A vacuum oven's door seal sits on the rim of its chamber, which is 229 mm square inside with 6 mm corners and 3 mm walls, and the user changes it without tools. When the door shuts, a flat glass pane 266 mm square stops 5 mm in front of the rim, pressed by springs with only 28 N in all; that must seal well enough for the pump to start, after which the atmosphere presses with 5.4 kN and the pane may follow up to 3 mm inward. The seal passes through a front plate's opening, 243 mm square with 13 mm corners, 5 mm behind the rim's edge, must let a 200 mm wide vessel through, and meets 200 °C, solvent vapour and alcohol; 400 ovens a year need one each.

Two very different forces have to seal, so the gasket has two sealing edges. A lip only 0.5 mm thick at its tip stands 1 mm above the bead, and the shut pane bends it by 1.1 mm under the springs alone. It leans outward, so the atmosphere presses it onto the glass.

Then a round 5 mm bead takes the vacuum load, 5400 / 915 = 5.9 N per mm of its length. In FKM of 70 Shore A this should squeeze it by about a quarter, an estimate still to be tested.

A groove 12 mm deep and 2.4 mm wide stretches over the 3 mm rim. It grips without glue and pulls off by hand. The body is 9 mm wide when loose and 9.6 mm over the rim, which clears the front plate by 0.7 mm and leaves a mouth 222 mm square.

Silicone stands 200 °C and alcohol, but the vapour of solvents such as toluene and hexane swells it badly. The ring is therefore of FKM, which costs several times as much but stands them, 200 °C, ethanol and isopropanol. It does not stand methanol, acetone or ethyl acetate, so it does not meet the need for these; for those three a silicone ring of the same shape is the better choice, with a spare ring at hand.

The ring is compression-moulded in one piece, with the mould parted at the lip's outer edge so that nothing is undercut.

The model, in CadQuery:

```python
"""Gasket. FKM of 70 Shore A: a thin lip seals under the springs alone; full vacuum then squeezes the bead by about a quarter."""

import cadquery as cq

ROOM = 229
WALL = 3
CORNER = 6
GASKET_LIP, GASKET_GRIP, GASKET_FACE, BEAD, BEAD_TOP, LIP_TOP = 3, 12, 3, 5, 5.1, 6.1

half = (ROOM + WALL) / 2
radius = CORNER + WALL / 2
flat = half - radius  # where the straight sides meet the corners

rim = (
    cq.Workplane("XY")
    .moveTo(half, flat)
    .lineTo(half, -flat)
    .tangentArcPoint((flat, -half), relative=False)
    .lineTo(-flat, -half)
    .tangentArcPoint((-half, -flat), relative=False)
    .lineTo(-half, flat)
    .tangentArcPoint((-flat, half), relative=False)
    .lineTo(flat, half)
    .tangentArcPoint((half, flat), relative=False)
    .wire()
)

profile = (
    cq.Sketch()
    .push([(0, (GASKET_FACE - GASKET_GRIP) / 2)])
    .rect(WALL + 2 * GASKET_LIP, GASKET_FACE + GASKET_GRIP)
    .reset()
    .vertices()
    .fillet(1)
    .reset()
    .push([(0, BEAD_TOP - BEAD / 2)])
    .circle(BEAD / 2)
    .reset()
    .polygon([(3.4, 2), (4.5, 2), (6.4, LIP_TOP), (5.9, LIP_TOP), (3.4, 2)])
    .push([(0, -GASKET_GRIP / 2)])
    .rect(WALL - 0.6, GASKET_GRIP, mode="s")
    .reset()
    .clean()
)

gasket = cq.Workplane("XZ", origin=(half, flat, 0)).placeSketch(profile).sweep(rim)

result = gasket
```
